This is the lower starboard skin panel of a flooded underwater vehicle, from x 1035 to the hull joint at 3020. Datum: stern (x), centre plane (y), keel (z).

The outside follows a lobe of radius 210 about y 260, z 210. Above it, a side closes on one arc from y 410 at x 2820 to y 45 at x 1035. A keel hatch meets the panel at z 14 and another panel at z 600. Frames at x 1060, 1880 and 2820 stand 12 mm inside the skin line and take M6 screws through 6 mm rubber pads, 30° above and 42° below the lobe's middle.

A thruster tunnel of 152 mm bore opens at x 1992, z 505; keep large debris out. A cover strip outside is screwed to the frames through pads 18 mm in diameter at (2420, 475), (2820, 475) and (2820, 550).

It sees 30 MPa all round at 2 °C, sun on deck, and up to 3 kPa outward from trapped water on hoisting. Three a year.

At three a year a plug is affordable and a closed mould is not, so the panel is ASA sheet, which stands up to sun, formed over a plug, drilled in a jig and routed. The face between lobe and side slopes 3° so that the panel comes off the plug sideways.

Shrinkage rules the fixing. At depth ASA ends about 0.46% shorter than on deck: 4.3 mm over the 940 mm from the middle frame to the fore one. The two screws at x 1880 are therefore fixed, and the other four sit in countersunk slots that allow 6 mm of shrinkage and 2 mm of growth. The strip's pads pass through 28 mm holes, with 5 mm to spare all round, and the fore edge stops 8 mm short of the hull joint.

The whole tunnel mouth lies in this one panel, crossed by two 8 mm bars. The wall is 7 mm; how far it bulges under trapped water is to be measured on the first hoist.

The model, in CadQuery:

```python
"""Lower aft fairing. x runs forward from the stern, y to port and z up from the keel, so this starboard panel lies at negative y."""

import math
import cadquery as cq

POD_Y, POD_R = 260, 210  # four pods run along the hull's corners
LOWER_Z = 210
FLANK, BLEND = 410, 50  # half breadth between the pods, and the radius that blends it into them
STERN_X, TAPER_X, SEAM_X = 1035, 2820, 3020
WEB_HALF = 45  # the flanks close in to the stern web
DRAFT = 3  # of the faces between the pods
WALL, SEAM, RING_SEAM = 6, 1, 8
SLIDE = (-2, 6)
STIFF_WALL = 7  # of the four large aft panels, and of the band that fends the bow
HATCH_Z = 14  # the keel and deck hatches meet the side panels this far from keel and deck
AFT_SEAM_Z = 600  # the aft panels meet over the lateral tunnel's mouth
AFT_LAND_Y = 42  # their stern edges are bevelled inside to a land, which stands on the trimming table
PAD_HOLE = 28  # the band's pads pass through the panel under it
GRILLE_BAR, GRILLE_PITCH, GRILLE_R = 8, 50, 10  # two bars leave 85% of a tunnel's mouth open
PLATE = 19.05
HALF = PLATE / 2
STERN_FRAME, AFT_FRAME = 1060, 1880
BAY = 400
RAIL = 45
RAIL_Y = 125
TUNNEL_D, TUNNEL_WALL = 160, 4
BRACKET = 2 * RAIL_Y - RAIL - 0.2
LATERAL_X, LATERAL_Z = AFT_FRAME + HALF + BRACKET / 2, 505
SCREW, CLEARANCE = 6, 6.6
SUNK_HEAD = 2.24  # ISO 10642
X, Z = cq.Vector(1, 0, 0), cq.Vector(0, 0, 1)

TAPER_R = ((TAPER_X - STERN_X) ** 2 + (FLANK - WEB_HALF) ** 2) / (2 * (FLANK - WEB_HALF))


def on_flank(x, z):
    """The point of the starboard flank, which closes in toward the stern on one arc, and the way out there."""
    lean = min(x - TAPER_X, 0) / (TAPER_R - 2 * WALL)
    normal = cq.Vector(lean, -math.sqrt(1 - lean**2), 0)
    return cq.Vector(max(x, TAPER_X), TAPER_R - FLANK, z) + normal * TAPER_R, normal


def on_pod(x, z, angle):
    normal = cq.Vector(0, -math.cos(math.radians(angle)), math.sin(math.radians(angle)))
    return cq.Vector(x, -POD_Y, z) + normal * POD_R, normal


def afterbody(out):
    """The hull behind the ring seam up to the aft seam, grown by out: a pair of pods, and the tapering body above them."""
    start, end, r, lean = STERN_X - 20, SEAM_X + 40, POD_R + out, math.radians(DRAFT)
    y, edge = POD_Y + r * math.sin(lean), LOWER_Z + r * math.cos(lean)
    pods = (
        cq.Workplane("YZ", origin=(start, 0, 0))
        .moveTo(-y, edge)
        .lineTo(0, edge + y * math.tan(lean))
        .lineTo(y, edge)
        .threePointArc((POD_Y + r, LOWER_Z), (POD_Y, LOWER_Z - r))
        .lineTo(-POD_Y, LOWER_Z - r)
        .threePointArc((-POD_Y - r, LOWER_Z), (-y, edge))
        .close()
        .extrude(end - start)
    )

    def breadth(x):
        return math.sqrt((TAPER_R + out) ** 2 - (TAPER_X - x) ** 2) - (TAPER_R - FLANK)

    middle, full = (start + TAPER_X) / 2, FLANK + out
    flanks = (
        cq.Workplane("XY", origin=(0, 0, LOWER_Z))
        .moveTo(start, -breadth(start))
        .threePointArc((middle, -breadth(middle)), (TAPER_X, -full))
        .lineTo(end, -full)
        .lineTo(end, full)
        .lineTo(TAPER_X, full)
        .threePointArc((middle, breadth(middle)), (start, breadth(start)))
        .close()
        .extrude(AFT_SEAM_Z - LOWER_Z)
    )
    top = LOWER_Z + POD_R + 30  # above the pods' drafted faces
    return (
        pods.union(flanks)
        .faces()
        .filter(lambda f: f.Center().z > top and abs(f.Center().y) > WEB_HALF)
        .edges()
        .filter(lambda e: e.Center().z < top)
        .fillet(BLEND - out)
    )


def sunk_hole(spot, slide=0):
    """The cutter of a countersunk screw hole, or of a slot that runs that way along x."""
    at, along = spot[0], -spot[1]
    r, mouth = CLEARANCE / 2, SUNK_HEAD * SCREW / 2
    if not slide:
        return (
            cq.Workplane(cq.Plane(at, X, X.cross(along)))
            .polyline([(0, -1), (mouth + 1, -1), (r, mouth - r), (r, WALL + 2), (0, WALL + 2 + 0.6 * r)])
            .close()
            .revolve(360, (0, 0), (0, 1))
        )
    run = SLIDE[1] - SLIDE[0]
    return (
        cq.Workplane(cq.Plane(at + X * (slide * sum(SLIDE) / 2) - along, X, along))
        .slot2D(run + 2 * (mouth + 1), 2 * (mouth + 1))
        .workplane(offset=mouth - r + 1)
        .slot2D(run + 2 * r, 2 * r)
        .workplane(offset=WALL + 3 - (mouth - r))
        .slot2D(run + 2 * r, 2 * r)
        .loft(ruled=True)
    )


SHOULDER, BILGE = 30, -42
BAND_SCREWS = [(TAPER_X - BAY, 475), (TAPER_X, 475), (TAPER_X, 550)]


def grille(x, z):
    """The openings over a tunnel's mouth."""
    plane = cq.Workplane("XZ", origin=(x, 0, z))
    bars = (
        plane.pushPoints([(0, -GRILLE_PITCH / 2), (0, GRILLE_PITCH / 2)])
        .rect(TUNNEL_D, GRILLE_BAR)
        .extrude(FLANK)
    )
    return (
        cq.Workplane("XZ", origin=(x, 0, z))
        .circle(TUNNEL_D / 2 - TUNNEL_WALL)
        .extrude(FLANK)
        .cut(bars)
        .edges("|Y")
        .filter(lambda e: abs(e.Center().z - z) > 1)
        .fillet(GRILLE_R)
    )


def make_lower_aft_fairing():
    length, breadth, height = SEAM_X - RING_SEAM - STERN_X, 900 - AFT_LAND_Y, AFT_SEAM_Z - SEAM / 2 - HATCH_Z
    limits = cq.Workplane("XY", origin=(STERN_X, -900, HATCH_Z)).box(length, breadth, height, centered=False)
    skin = afterbody(0).intersect(limits).cut(afterbody(-STIFF_WALL))
    skin = skin.cut(grille(LATERAL_X, LATERAL_Z))

    # The screws that are not at the aft frame lie in slots.
    for x, slide in ((STERN_FRAME, -1), (AFT_FRAME, 0), (TAPER_X, 1)):
        for angle in (SHOULDER, BILGE):
            skin = skin.cut(sunk_hole(on_pod(x, LOWER_Z, angle), slide))

    for x, z in BAND_SCREWS:
        at, normal = on_flank(x, z)
        pad = cq.Workplane(cq.Plane(at + normal * 2, Z, -normal)).circle(PAD_HOLE / 2).extrude(STIFF_WALL + 4)
        skin = skin.cut(pad)
    return skin


result = make_lower_aft_fairing()
```
